- Holds the control electronics upright inside a robot, behind a service cover. All boards must go in together.
- Origin midway between the two lower fixing screws; u across, v up, mm.
- Two 20 mm wide posts at u ±62; M5 screws into their slots at v 0 and 280.
- Control board, 100 × 90, middle (0, 55): M3 at ±45, ±40 from it.
- Computer, 56 × 85: M2.5 at u −42.5 and 6.5, v 146 and 204.
- Amplifier, 30 × 44: M3 at (35, 167) and (35, 203).
- The boards stand on standoffs with threaded studs.
- Cable bundles pass to the rear between control board and computer, and again above the computer.
- Dry, indoors; the load is the boards' weight. Two panels a year.

The panel only spans two posts and carries light boards, so a flat laser-cut sheet is enough. I use 3 mm 5052: an M3 thread gets six turns in it, and standoffs screw straight in without nuts behind.

It is 144 mm wide, flush with the posts' outer faces, and 310 mm high, 15 mm beyond the screws at each end. The four corner holes are 5.5 mm for M5, so four screws fix the whole panel before the robot's skin closes round it.

Cables pass through two windows of 90 × 26 mm. The lower one lies in the 42 mm gap between control board and computer, the upper one above the computer. Their 10 mm corners let a rubber edge strip follow the cut. The small threads are drilled and tapped in a jig after cutting.

CAD program (CadQuery, mm):

```python
"""Front panel. Here v counts from its lower edge, 15 mm below the lower fixing screws, so each v is 15 more than in the brief."""

import cadquery as cq

SHEET = 3
CLEAR = {2.5: 2.9, 3: 3.4, 4: 4.5, 5: 5.5, 6: 6.6}  # clearance holes
PANEL_W = 144
PANEL_H = 310
PANEL_HOLES = [(u, v) for u in (-62, 62) for v in (15, 295)]
BOARD_HOLES = [(u, v) for u in (-45, 45) for v in (-40, 40)]
MODULES = {  # panel or base plate, middle, holes about it, thread, on standoffs
    "Control board": ("front", (0, 70), BOARD_HOLES, 3, True),
    "Computer": ("front", (-18, 200), [(u, v) for u in (-24.5, 24.5) for v in (-39, 19)], 2.5, True),
    "Amplifier": ("front", (35, 200), [(0, -18), (0, 18)], 3, True),
    "Motor driver": ("rear", (0, 55), [(u, v) for u in (-38, 38) for v in (-27, 27)], 3, True),
    "Relay": ("rear", (-24, 118), [(0, -20), (0, 20)], 3, False),
    "Servo converter": ("rear", (0, 182), [(-44, 0), (44, 0)], 3, False),
    "Logic converter": ("rear", (0, 238), [(-29, 0), (29, 0)], 3, False),
    "Brake relay": ("base", (55, 135), [(0, -20), (0, 20)], 3, False),
    "Charge controller": ("base", (-56, 134), [(0, -31), (0, 31)], 3, False),
}
WINDOWS = {"Window strip": (90, 26, 10), "Relay window strip": (44, 46, 10)}  # by the strip that lines each
PANEL_WINDOWS = {"front": [(0, 132, "Window strip"), (0, 280, "Window strip")], "rear": [(24, 120, "Relay window strip"), (0, 280, "Window strip")]}


def panel(side):
    part = (
        cq.Workplane("XY")
        .box(PANEL_W, PANEL_H, SHEET, centered=(True, False, False))
        .edges("|Z")
        .fillet(5)
    )
    part = part.pushPoints(PANEL_HOLES).circle(CLEAR[5] / 2).cutThruAll()
    for u, v, kind in PANEL_WINDOWS[side]:
        width, height, radius = WINDOWS[kind]
        window = (
            cq.Workplane("XY")
            .center(u, v)
            .rect(width, height)
            .extrude(SHEET)
            .edges("|Z")
            .fillet(radius)
        )
        part = part.cut(window)
    for on, middle, pattern, thread, _ in MODULES.values():
        if on == side:
            points = [(middle[0] + u, middle[1] + v) for u, v in pattern]
            part = part.pushPoints(points).circle(thread / 2).cutThruAll()
    return part


result = panel("front")
```
